Design the wheel that takes drive from a nylon pinion and hands it to a steel one in a toy car's greased gearbox, at up to 617 rpm. Heights run from its lower face: the nylon pinion, 34.375 mm away (10 teeth, module 1.25, 20 degrees, shift +0.4, thinned 0.15 mm, narrowing upward at 0.75 degrees a side), spans -1 to 11 and drives at 4.5:1 with 192 N at stall; the steel pinion (9 teeth, module 1.75, shift +0.45, thinned 0.81 mm, 19.6 mm over its tips and 12.8 mm at its flat roots) rises from below on the same axis to 5.2 and must receive 4.9 N m; and an 8 mm pin passes through both. The case's 11.2 mm thrust boss is at 11.3, the next gear's 29 mm neck stands 46.375 mm away, and 200,000 are needed yearly.

Acetal runs well against nylon, and a straight-pull mould makes the wheel complete. The 45 teeth are 11 mm wide. With one tooth carrying the 192 N, the root sees 35 MPa, and nearly 50 MPa with the load at the tip, which leaves no margin in a hot gearbox. Their draft opposes the nylon pinion's, so the flanks lie together. The tips, 58 mm across, clear the neighbouring neck by 2.9 mm.

For the drive to the steel pinion I use its own teeth as the key. They press 5.2 mm deep into a matching socket that is 0.04 mm tight all round. Nine teeth share 4.9 N m at about 8 mm radius, some 68 N each, or about 4 MPa on their flanks. Flutes outside the hub, between the socket's teeth, keep its wall even.

The bore above the socket is 8.3 mm, so the pin never touches the wheel and the steel pinion alone is the bearing. A 15.5 mm boss takes the thrust against the case. The web is 2.5 mm.

The part in CadQuery (millimetres):

```python
"""Middle wheel."""

import math
import cadquery as cq


class Stage:
    def __init__(self, module, pinion, wheel, shift, addendum, corner, clearance, thinned):
        self.module, self.pinion, self.wheel, self.shift = module, pinion, wheel, shift
        self.addendum, self.corner, self.clearance, self.thinned = addendum, corner, clearance, thinned


STAGE_2 = Stage(1.25, 10, 45, 0.4, 0.9, None, 0.35, (0.15, 0.12))
STAGE_3 = Stage(1.75, 9, 44, 0.45, 0.7, 0.38, 0.45, (0.65, -0.4))  # the steel pinion and the next gear, to whose teeth it gives thickness
PRESSURE_ANGLE = 20
ROOT_ROUND = 0.3  # in modules
DRAFT, BORE_DRAFT, FINE_DRAFT = 1, 0.75, 0.55  # the flutes, and three times this for the ring pockets; this wheel's teeth; the steel pinion's teeth
END_FLOAT = 0.3  # at each end of a gear
LEAD_IN = 0.4
ROOT_R = 0.8
LAND_TOP = 3.3
GEAR_Z, GEAR_TOP = LAND_TOP + END_FLOAT, 31.9
WEB, RIM = 2.5, 2.5
TOOTH_CHAMFER = 0.5
MIDDLE_WHEEL_W = 11
MIDDLE_WHEEL_Z = GEAR_TOP - MIDDLE_WHEEL_W
MIDDLE_PINION_L = 22.5
MIDDLE_KEYED = GEAR_Z + MIDDLE_PINION_L - MIDDLE_WHEEL_Z  # the length of teeth in the socket
MIDDLE_GRIP = 0.04  # the teeth over their socket, all round
MIDDLE_HUB_D, MIDDLE_BOSS_D, MIDDLE_BORE = 24, 15.5, 8.3
HUB_FLUTE_R = 2.2  # flutes between the socket's teeth keep the hub's wall even
OUTPUT_WHEEL_W = 16


def lean(height, angle=DRAFT):
    """How far a drafted wall moves in over its height."""
    return height * math.tan(math.radians(angle))


def polar(radius, angle):
    return radius * math.cos(angle), radius * math.sin(angle)


def tip_radius(stage, pinion=False):
    return stage.module * (stage.pinion / 2 + stage.shift + stage.addendum if pinion else stage.wheel / 2 - stage.shift + 1)


def root_radius(stage, pinion=False):
    """It clears the tips of the stage's other gear."""
    return stage.module * (stage.pinion + stage.wheel) / 2 - tip_radius(stage, not pinion) - stage.clearance


def gear_outline(z, stage, pinion=False, inset=0):
    """Involute teeth with round roots; one tooth points along +x. inset: the draft or grip, all round."""
    module = stage.module
    teeth, shift, thin = (stage.pinion, stage.shift, stage.thinned[0]) if pinion else (stage.wheel, -stage.shift, stage.thinned[1])
    pressure, pitch_r = math.radians(PRESSURE_ANGLE), module * teeth / 2
    base_r = pitch_r * math.cos(pressure)
    tip_r, root_r = tip_radius(stage, pinion) - inset, root_radius(stage, pinion) - inset
    foot_r = max(base_r, root_r + ROOT_ROUND * module)
    thickness = module * (math.pi / 2 + 2 * shift * math.tan(pressure)) - thin
    half = thickness / (2 * pitch_r) + math.tan(pressure) - pressure - inset / base_r
    first, last = (math.sqrt((r / base_r) ** 2 - 1) for r in (foot_r, tip_r))
    rolls = [math.sqrt(first**2 + (last**2 - first**2) * k / 6) for k in range(7)]
    flank = [(base_r * math.hypot(1, roll), half - roll + math.atan(roll)) for roll in rolls]
    step, foot = 2 * math.pi / teeth, flank[0][1]
    outline = cq.Workplane("XY", origin=(0, 0, z))
    for k in range(teeth):
        turn = k * step
        middle, next_foot = turn + step / 2, polar(foot_r, turn + step - foot)
        rising, falling = [polar(r, turn - a) for r, a in flank], [polar(r, turn + a) for r, a in reversed(flank)]
        outline = outline.spline(rising).threePointArc(polar(tip_r, turn), falling[0]).spline(falling)
        if pinion and stage.corner:
            # Radial flanks down to a flat root leave room for the corners of the next gear's tips
            gap, corner_r = step / 2 - foot, stage.corner * module + inset
            centre = root_r + corner_r
            half_flat = (centre * math.sin(gap) - corner_r) / math.cos(gap)
            wall_r = centre * math.cos(gap) + half_flat * math.sin(gap)
            flat_r, flat_angle = math.hypot(root_r, half_flat), math.atan2(half_flat, root_r)
            outline = (
                outline.lineTo(*polar(wall_r, middle - gap))
                .tangentArcPoint(polar(flat_r, middle - flat_angle), relative=False)
                .lineTo(*polar(flat_r, middle + flat_angle))
                .tangentArcPoint(polar(wall_r, middle + gap), relative=False)
                .lineTo(*next_foot)
            )
        else:
            outline = outline.threePointArc(polar(root_r, middle), next_foot)
    return outline.close().val()


def ring(points):
    """A section through the z axis, from (radius, z) corners, turned about that axis."""
    return cq.Workplane("XZ").polyline(points).close().revolve(360, (0, 0, 0), (0, 1, 0))


FLANK_LEAN = lean(OUTPUT_WHEEL_W / 2, FINE_DRAFT)


def dish(inner, outer, mouth, floor, draft=3 * DRAFT):
    """A ring pocket in a wheel's face."""
    slant = lean(abs(floor - mouth), draft)
    pocket = ring([(inner, mouth), (outer, mouth), (outer - slant, floor), (inner + slant, floor)])
    return pocket.faces(">Z" if floor > mouth else "<Z").edges().fillet(ROOT_R)


def tooth_lead_in(radius):
    """The chamfer on the teeth's lower ends."""
    size = TOOTH_CHAMFER
    return ring([(radius - 2 * size, -size), (radius + size, -size), (radius + size, 2 * size)])


def make_middle_wheel():
    web_top, rim_r, tight = MIDDLE_KEYED + WEB, root_radius(STAGE_2) - RIM, FLANK_LEAN + MIDDLE_GRIP
    teeth = cq.Solid.makeLoft(
        [gear_outline(z, STAGE_2, inset=lean(MIDDLE_WHEEL_W / 2 - z, BORE_DRAFT)) for z in (0, MIDDLE_WHEEL_W)], True
    )
    flute = cq.Solid.makeCone(HUB_FLUTE_R, HUB_FLUTE_R - lean(MIDDLE_KEYED), MIDDLE_KEYED)
    flutes = (
        cq.Workplane("XY")
        .polarArray(MIDDLE_HUB_D / 2, 180 / STAGE_3.pinion, 360, STAGE_3.pinion)
        .eachpoint(lambda place: flute.moved(place), True)
    )
    # Toothed socket, with a lead-in
    socket = cq.Solid.makeLoft(
        [gear_outline(z, STAGE_3, True, inset) for z, inset in ((0, tight - LEAD_IN), (TOOTH_CHAMFER, tight), (MIDDLE_KEYED, tight))], True
    )
    return (
        cq.Workplane(obj=teeth)
        .cut(tooth_lead_in(tip_radius(STAGE_2)))
        .cut(dish(MIDDLE_HUB_D / 2, rim_r, 0, MIDDLE_KEYED))
        .cut(dish(MIDDLE_BOSS_D / 2, rim_r, MIDDLE_WHEEL_W, web_top))
        .cut(flutes)
        .cut(cq.Workplane(obj=socket))
        .cut(cq.Workplane("XY").circle(MIDDLE_BORE / 2).extrude(MIDDLE_WHEEL_W))
    )


result = make_middle_wheel()
```
